A pool robot is lifted by a floating crossbar on two swinging arms. This is the structural half of one arm; a cover closes its outer side. Heights are from the pivot axis, x from the robot's middle plane.

At the pivot, a fixed 20 mm spigot ends at x 199. Its upward stop finger is 10 mm wide, reaches 16.5 mm from the axis and starts at x 192.5. The arm turns on a 6 mm shoulder screw whose head bears at x 203. It must stop at 60° each way. The crossbar and both arms are joined first, then lowered over the two spigots from above; the shoulder screws follow.

The crossbar's tenon, 24 × 28 mm, is centred 194 up and ends at x 197. It takes two 3.5 mm screws, 7.5 either side of centre. The cover meets the arm at x 205 and has a lip inside the arm's walls that reaches x 203. Its four posts end at x 199, at (±16, 100) and (±14.5, 27), and take 2.9 mm screws from the robot's side.

The robot's skirt reaches x 189. Load is 100 N along the arm. Pool water, sun. 40,000 yearly.

An open-sided ASA moulding gives a stiff, light arm and hides the screws inside it. Walls are 2.2 mm. The inner face stands at x 192, 3 clear of the skirt.

The foot has an 18 mm radius round the pivot. The arm swells to about 48 mm at mid-height and is 39 mm wide at the top, where a lined socket takes the tenon with 0.3 mm a side. A lengthwise rib and two cross ribs stiffen the floor.

At the pivot, a pocket gives the spigot room and opens as a fan round the stop finger. The fan's flanks meet the finger at 60° each way, so the stop needs no further piece. At the foot the pocket is open, 21 mm wide, so the joined handle drops over both spigots.

Beyond the pocket a 3 mm wall turns on the shoulder screw. There 100 N on 3 × 6 mm is 5.6 MPa. The wall ends 0.5 mm short of the screw's head, so the arm swings freely.

Screw wells open toward the robot and keep the cover's face clean.

The model, in CadQuery:

```python
"""Handle arm. Here z is the robot's x, from its middle plane; y is the height above the pivot axis, and x runs fore and aft."""

import math
import cadquery as cq

DRAFT = 0.7
CLEAR = 3.9
SMALL_HEAD = 5.5
SMALL_CLEAR = 3.2
HANDLE_SWING = 60
INSERT_X = 163
ARM_IN = 192
ARM_SEAM = 205
ARM_WALL = 2.2
ARM_PLAY = 0.5
ARM_FOOT_R, ARM_FLARE, ARM_TOP, ARM_TOP_R = 18, 6, (19.5, 218), 14
ARM_SCREWS = [(-16, 100), (16, 100), (-14.5, 27), (14.5, 27)]
ARM_JOINT = 199
TENON_Z = 194
TENON_W = 24
TENON_H = 28
TENON_END = 197
TENON_SCREW = 7.5
FITTING_D = 20
FITTING_END = 199
FINGER_W = 10
FINGER_R = 16.5
SHOULDER_D, SHOULDER_L = 6, 40  # ISO 7379


def lean(height, draft=DRAFT):
    return abs(height) * math.tan(math.radians(draft))


def polar(radius, degrees):
    return radius * math.cos(math.radians(degrees)), radius * math.sin(math.radians(degrees))


def cone(d, start, end, draft=DRAFT, at=((0, 0),)):
    plane = cq.Workplane("XY", origin=(0, 0, start))
    return plane.pushPoints(list(at)).circle(d / 2).extrude(end - start, taper=draft)


def pin(d, start, end, at=((0, 0),)):
    return cone(d, start, end, 0, at)


def prism(sketch, start, end, draft=DRAFT):
    return cq.Workplane("XY", origin=(0, 0, start)).placeSketch(sketch).extrude(end - start, taper=draft)


def slab(length, width, start, end, at=(0, 0), r=0):
    outline = cq.Sketch().push([at]).rect(length, width).reset()
    if r:
        outline = outline.vertices().fillet(r).reset()
    return prism(outline, start, end)


def arm_outline(inset=0, z=0):
    foot, top, top_z = ARM_FOOT_R - inset, ARM_TOP[0] - inset, ARM_TOP[1] - inset
    low, way = polar(foot, -ARM_FLARE), polar(1, 90 - ARM_FLARE)
    right, left = [
        cq.Edge.makeTangentArc(
            cq.Vector(side * low[0], low[1], z),
            cq.Vector(side * way[0], way[1], 0),
            cq.Vector(side * top, top_z, z),
        )
        for side in (1, -1)
    ]
    bottom = cq.Edge.makeThreePointArc(
        cq.Vector(-low[0], low[1], z), cq.Vector(0, -foot, z), cq.Vector(low[0], low[1], z)
    )
    head = cq.Edge.makeLine(cq.Vector(top, top_z, z), cq.Vector(-top, top_z, z))
    face = cq.Face.makeFromWires(cq.Wire.assembleEdges([bottom, right, head, left]))
    corners = [v for v in face.Vertices() if v.Center().y > top_z - 1]
    return face.fillet2D(ARM_TOP_R - inset, corners).outerWire()


def arm_body(inset, start, end):
    outlines = [arm_outline(inset, start), arm_outline(inset + lean(end - start, 1.5), end)]
    return cq.Workplane(obj=cq.Solid.makeLoft(outlines, True))


def tenon_socket():
    return slab(TENON_W + 0.6, TENON_H + 0.6, ARM_IN, TENON_END, (0, TENON_Z), 3)


def stop_pocket(grow, start, end):
    """Room for the fitting's end and for its finger's swing, open at the arm's foot."""
    apex, hub = -(FINGER_W / 2 + grow) / math.sin(math.radians(HANDLE_SWING)), FITTING_D / 2 + 0.5 + grow
    (x1, y1), (x2, y2) = polar(60, 90 - HANDLE_SWING), polar(60, 90 + HANDLE_SWING)
    pocket = (
        cq.Sketch()
        .polygon([(0, apex), (x1, apex + y1), (x2, apex + y2), (0, apex)])
        .circle(FINGER_R + 0.6 + grow, mode="i")
        .push([(0, -ARM_FOOT_R / 2)])
        .rect(2 * hub, ARM_FOOT_R + FINGER_W)
        .reset()
        .clean()
    )
    return prism(pocket, start, end)


floor = ARM_IN + ARM_WALL
arm = arm_body(0, ARM_SEAM, ARM_IN).faces("<Z").edges().fillet(2.5)
arm = arm.cut(arm_body(ARM_WALL, ARM_SEAM, floor))
arm = arm.union(slab(TENON_W + 5, TENON_H + 5, floor, TENON_END + ARM_WALL, (0, TENON_Z), 5))
arm = arm.union(
    stop_pocket(ARM_WALL + 0.2, floor, INSERT_X + SHOULDER_L - ARM_PLAY).intersect(
        arm_body(ARM_WALL / 2, ARM_SEAM, ARM_IN)
    )
)
arm = arm.union(slab(1.6, TENON_Z - 32, floor, ARM_SEAM - 3, (0, (TENON_Z + 4) / 2)))
for z in (75, 145):
    arm = arm.union(slab(45, 1.6, floor, ARM_SEAM - 3, (0, z)))
arm = arm.union(cone(10, floor, ARM_JOINT, at=ARM_SCREWS))
for y, z in ARM_SCREWS[:2]:
    arm = arm.union(slab(4, 4, floor, ARM_JOINT, (y * 1.3, z)))
arm = (
    arm.cut(cone(SMALL_HEAD + 0.5, ARM_IN, ARM_JOINT - ARM_WALL, at=ARM_SCREWS))
    .cut(pin(SMALL_CLEAR, ARM_IN, ARM_JOINT, ARM_SCREWS))
    .cut(tenon_socket())
    .cut(stop_pocket(0, ARM_IN, FITTING_END + ARM_PLAY))
    .cut(pin(SHOULDER_D + 0.25, ARM_IN, ARM_SEAM))
    .cut(pin(CLEAR, ARM_IN, ARM_SEAM, [(side * TENON_SCREW, TENON_Z) for side in (-1, 1)]))
)

result = arm
```
